- One of two plates that flank the top of a robot's column and support a platform reaching out in front of it.
- Datum: the column's top and front face. The column is 80 x 80 mm; each side has M8 T-slots 20 and 60 mm behind the front face.
- The platform lies level with the column's top. Its M5 screws come down 5 mm outside the column's side, 28 mm ahead of and 58 mm behind the front face.
- A cross plate closes the front, 64 mm ahead of the column. Its M5 screws enter rearward, 22 and 50 mm below the top, also 5 mm outside the column's side.
- Load: at most 85 N m of forward tilt per plate. The platform is also screwed to the column's end.
- Dry indoor use; 40 a year.

Both neighbours screw into edges, so the thickness comes from the threads. In 10 mm plate an M5 leaves 2.5 mm on either side, and its axis falls 5 mm outside the column as asked.

The plate is a plain rectangle, 144 x 62 mm: the column's full depth plus the 64 mm overhang. If it took the whole 85 N m alone, the section at the column's front would see 85,000 / (10 x 62² / 6) = 13 MPa, which 6061 carries easily.

Laser cutting gives the outline without a tool. The edge threads are then drilled and tapped. Two M8 clearance holes, 34 mm below the top, meet the column's slots. With no bends and no handed features, the same plate serves left and right.

The part in OpenSCAD (millimetres):

```openscad
// Saddle plate, placed as the left one: the column's top is z = 540, its front face y = 20 and its side x = 40. Forward is -y.

$fn = 96;
eps = 0.01;

PITCH = 0.8;      // M5
CLEARANCE = 9;    // M8
PROFILE = 40;
SADDLE_Z = 478;
SADDLE_FRONT = -44;
SADDLE_T = 10;
FRONT_T = 6;
YAW_BASE_Z = 540;
YAW_BASE_T = 8;

SCREW_D = 5;
SCREW_L = 16;

// A hole down along -z from its mouth at the origin.
module drill(d, depth) {
    translate([0, 0, -depth])
        cylinder(d = d, h = depth + eps);
}

// A blind tapped hole with the tap drill running on; grip is what the screw clamps.
module tap(d, length, grip) {
    thread = ceil(length - grip + 1.5 * PITCH);
    drill(d, thread);
    drill(d - PITCH, thread + 2 * PITCH);
}

module saddle_bolts() {
    for (y = [PROFILE, 2 * PROFILE])
        translate([PROFILE - eps, y, SADDLE_Z + 28])
            rotate([0, 90, 0])
                cylinder(d = CLEARANCE, h = SADDLE_T + 2 * eps);
}

module front_screws() {
    for (z = [12, 40])
        translate([PROFILE + SADDLE_T / 2, SADDLE_FRONT, SADDLE_Z + z])
            rotate([90, 0, 0])
                tap(SCREW_D, SCREW_L, FRONT_T);
}

module yaw_base_screws() {
    for (y = [-8, 78])
        translate([PROFILE + SADDLE_T / 2, y, YAW_BASE_Z])
            tap(SCREW_D, SCREW_L, YAW_BASE_T);
}

module plate() {
    difference() {
        translate([PROFILE, SADDLE_FRONT, SADDLE_Z])
            cube([SADDLE_T, 2.5 * PROFILE - SADDLE_FRONT, YAW_BASE_Z - SADDLE_Z]);
        saddle_bolts();
        front_screws();
        yaw_base_screws();
    }
}

plate();
```
